- Job: close the underside of a small servo over its circuit board, and let the lead out. Mud and puddles outside.
- Datum: the servo's underside, mid-plan; x toward the lead.
- Case above: seam at z 5.8, outline 40.8 x 20 with R1.2 corners; its spigot hangs to z 4.8, 1.15 in from outside. A 0.5 cord ring seals the seam.
- Board: underside z 2.0, x -10.7 to 17.8, 17.2 wide; its two corners at the lead end are cut away round the screws, from x 14.6 and y ±4.2 outward, with R3.2 about each screw; solder tabs hang to z 1.6. Knocks must not tear it from its joints. A motor, 15 across at x -10.7, hangs to z 2.8, and its rear boss, 5 across, to z 2.0.
- Lead: three 1.2 wires side by side at z 3.3, through a rubber grommet in the +x wall.
- Four 1.8 screws at ±17.8, ±7.4, heads 3.4 x 1.5, each with a 0.5 cord ring; nothing may stand below z 0.
- Passes a 41.3 x 20.5 opening.
- 20,000 a year.

The cover is a shallow tray, so it is moulded in PA6-GF30 with a straight pull and 1 degree of draft on its outer walls. The floor is 1.2 mm thick, which leaves 0.4 mm under the solder tabs. Four small ledges stop 0.1 mm below the board and back it against a knock.

The grommet's notch is open at the seam, 5.4 mm wide at its floor and drafted 3 degrees, so it needs no slide and slips over the grommet with the lead already threaded.

The screw heads sit at z 1.6 in counterbores, clear of the underside. Above each is a gland 0.4 mm deep, which squeezes the 0.5 mm ring by 20%; the seam's rebate does the same. The gland is 3.0 mm across, so a head bears on a ring only 0.2 mm wide, and the screws must be driven gently.

The part in CadQuery (millimetres):

```python
"""Bottom cover."""

import math
import cadquery as cq

LENGTH, WIDTH, CORNER_R = 40.8, 20.0, 1.2
LOWER_SEAM = 5.8
WALL, ROOF, DRAFT, SLIGHT_DRAFT = 1.1, 1.2, 1.0, 0.5
EDGE_R = 0.5
INNER_R = 0.3
SPIGOT = 1.0
SEAL_DEPTH = 0.4
REBATE_WIDTH = 0.6
GLAND_D = 3.0
SCREW_X = 17.8
SCREW_Y = 7.4
SCREW_CLEAR_D = 2.0
RELIEF_R, RELIEF_DEPTH = 2.0, 0.9
HEAD_SEAT_D, HEAD_SEAT, POST_R, CORNER_WALL = 3.6, 1.6, 1.9, 0.9
MIDDLE_UNDER = LOWER_SEAM - SPIGOT
END_PLAY = 0.1
MOTOR_LENGTH = 16.0
MOTOR_FACE = 18.8
BOARD_THICK = 0.8
LEDGE = 1.0
LEDGE_XS = (0.0, 13.0)
BOARD_TOP = MOTOR_FACE - MOTOR_LENGTH
BOARD_Z = BOARD_TOP - BOARD_THICK
NOTCH_WIDTH = 5.4
NOTCH_FLOOR = 2.0
NOTCH_DRAFT = 3
SCREWS = [(sx * SCREW_X, sy * SCREW_Y) for sx in (-1, 1) for sy in (-1, 1)]


def lean(height, angle):
    return height * math.tan(math.radians(angle))


def outline(z, inset=0.0):
    """The case's plan at that height, drawn in all round."""
    plan = (
        cq.Sketch()
        .rect(LENGTH - 2 * inset, WIDTH - 2 * inset)
        .vertices()
        .fillet(max(CORNER_R - inset, 0.6))
    )
    return cq.Workplane("XY", origin=(0, 0, z)).placeSketch(plan)


def circles(z, places, d):
    return cq.Workplane("XY", origin=(0, 0, z)).pushPoints(places).circle(d / 2)


def corners(z, radius):
    """The four corners round the case screws, running out past the walls."""
    plan = (
        cq.Sketch()
        .rarray(2 * (SCREW_X + 2), 2 * (SCREW_Y + 2), 2, 2)
        .rect(2 * radius + 4, 2 * radius + 4)
        .reset()
        .vertices()
        .fillet(radius)
    )
    return cq.Workplane("XY", origin=(0, 0, z)).placeSketch(plan)


def room(z, inset, post_r):
    """The free plan inside the walls, between the screw posts."""
    x, y = SCREW_X - post_r, SCREW_Y - post_r
    plan = (
        cq.Sketch()
        .rect(LENGTH - 2 * inset, 2 * y)
        .rect(2 * x, WIDTH - 2 * inset)
        .clean()
        .reset()
        .vertices(">X or <X or >Y or <Y")
        .fillet(EDGE_R)
        .reset()
        .vertices(cq.selectors.BoxSelector((-x - 0.1, -y - 0.1, -1), (x + 0.1, y + 0.1, 1)))
        .fillet(post_r)
        .reset()
    )
    return cq.Workplane("XY", origin=(0, 0, z)).placeSketch(plan)


def cover_skin():
    """The bottom cover's outside, as one solid."""
    return (
        outline(LOWER_SEAM)
        .extrude(-LOWER_SEAM, taper=DRAFT)
        .faces("<Z")
        .edges()
        .fillet(0.3)
        .cut(corners(0, RELIEF_R).extrude(RELIEF_DEPTH, taper=DRAFT))
        .cut(circles(HEAD_SEAT, SCREWS, HEAD_SEAT_D).extrude(-HEAD_SEAT, taper=-DRAFT))
        .cut(circles(HEAD_SEAT, SCREWS, GLAND_D).extrude(SEAL_DEPTH))  # glands for the rings under the screw heads
    )


def notch(x, grown, top):
    """The section of the grommet's notch, which opens upward, grown at its sides and floor."""
    floor, half = NOTCH_FLOOR - grown, NOTCH_WIDTH / 2 + grown
    mouth = half + lean(top - floor, NOTCH_DRAFT)
    return (
        cq.Workplane("YZ", origin=(x, 0, 0))
        .polyline([(-half, floor), (half, floor), (mouth, top), (-mouth, top)])
        .close()
    )


inner = WIDTH / 2 - WALL
# ledges back the board against a knock
spread = 2 * lean(BOARD_Z, DRAFT)
ledges = (
    cq.Workplane("XY", origin=(0, 0, -END_PLAY))
    .pushPoints([(x, side * inner) for x in LEDGE_XS for side in (-1, 1)])
    .rect(LEDGE + spread, 2 * LEDGE + spread)
    .extrude(BOARD_Z, taper=DRAFT)
)
tray = (
    room(MIDDLE_UNDER, WALL, POST_R)
    .extrude(ROOF - MIDDLE_UNDER, taper=DRAFT)
    .faces("<Z")
    .edges()
    .fillet(INNER_R)
    .cut(corners(0, RELIEF_R + CORNER_WALL).extrude(HEAD_SEAT + CORNER_WALL, taper=DRAFT))
    .cut(ledges)
)
cover = (
    cover_skin()
    .cut(tray)
    # seat for the spigot, rebate for the seam ring, screw holes
    .cut(outline(LOWER_SEAM, WALL).extrude(-SPIGOT))
    .cut(outline(LOWER_SEAM, WALL - REBATE_WIDTH).extrude(-SEAL_DEPTH))
    .cut(circles(HEAD_SEAT, SCREWS, SCREW_CLEAR_D).extrude(MIDDLE_UNDER - HEAD_SEAT, taper=-SLIGHT_DRAFT))
    .cut(notch(LENGTH / 2 - 2 * WALL, 0, LOWER_SEAM).extrude(3 * WALL))  # for the grommet
)

result = cover
```
